Where the cable enters an underwater motor, a small sleeve must keep out the sea at 200 m (2 MPa). Heights are from the floor of the housing's pocket.
- Pocket: 18 mm across, 2.5 mm deep in the middle but 1.8 mm at two sides, as the housing is round, with a 12 mm lead hole in its floor.
- The mount above has an 18 mm bore up to 5.1 mm and a 12 mm bore up to 16 mm, where an 8 mm hole lets the cable out. It needs locating on the housing.
- Cable: 7 mm jacket on the axis, ending 2.5 mm up. It must be anchored in resin that is poured from the motor's side, with at least 9 mm of jacket in it.
- Standard O-rings: 14 × 1.5 mm for the pocket floor, 6.8 × 1.9 mm for the jacket.
- 300 a year.

There are two leak paths, under the sleeve and along the jacket, and each gets its own O-ring.

Below, a 14 mm spigot stands on the floor and holds the flange 1.15 mm up, which squeezes the 1.5 mm cord by 23%. If the sleeve lifts by its 0.1 mm of play, 17% remains. At the top, a 10 mm bore round the 7 mm jacket leaves 1.5 mm for the 1.9 mm cord, a 21% squeeze in a room 2.5 mm long, which the mount closes.

Between them a throat of 7.4 mm bore, 0.8 mm long, backs the cable's ring and stops the resin at 12.6 mm. That leaves 10.1 mm of jacket in resin, within a 10 mm bore.

The flange, 17.94 mm across, fits both the pocket and the mount, and so lines them up. At the pocket's shallow sides about 0.5 mm of its full width is inside.

Every surface is round about one axis, so it is turned from 6061-T6 bar, then anodised.

CAD program (FreeCAD, mm):

```python
"""Gland sleeve."""

import FreeCAD as App
import Part
from FreeCAD import Vector

SEAM_BREAK = 0.2
LEAD_IN = 0.4
GLAND_D = 18
NOSE_D = 12
GLAND_PLAY = 0.06
GLAND_FLOOR_Y, GLAND_FLANGE_Y, GLAND_NOSE_Y = 57.5, 62.5, 73.4
GLAND_BORE_D, GLAND_THROAT_D, GLAND_THROAT_L = 10, 7.4, 0.8
ORING_ID = 14
ORING_GAP = 1.15
CABLE_RING_ROOM = 2.5
RESIN_Y = GLAND_NOSE_Y - CABLE_RING_ROOM - GLAND_THROAT_L


def section(points):
    """A closed (radius, z) outline to revolve."""
    outline = [Vector(r, 0, z) for r, z in points]
    return Part.Face(Part.makePolygon(outline + outline[:1]))


def gland_outline():
    flange, nose = GLAND_FLANGE_Y - GLAND_FLOOR_Y, GLAND_NOSE_Y - GLAND_FLOOR_Y
    big, small = (GLAND_D - GLAND_PLAY) / 2, (NOSE_D - GLAND_PLAY) / 2
    return flange, nose, big, small


flange, nose, big, small = gland_outline()
bore, throat, ring, resin = GLAND_BORE_D / 2, GLAND_THROAT_D / 2, nose - CABLE_RING_ROOM, RESIN_Y - GLAND_FLOOR_Y
sleeve = section([
    (bore, 0), (ORING_ID / 2, 0), (ORING_ID / 2, ORING_GAP), (big - SEAM_BREAK, ORING_GAP), (big, ORING_GAP + SEAM_BREAK),
    (big, flange - LEAD_IN), (big - LEAD_IN, flange), (small, flange), (small, nose - LEAD_IN), (small - LEAD_IN, nose),
    (bore + SEAM_BREAK, nose), (bore, nose - LEAD_IN), (bore, ring), (throat, ring), (throat, resin), (bore, resin),
]).revolve(Vector(0, 0, 0), Vector(0, 0, 1), 360)

result = sleeve
Part.show(result)
```
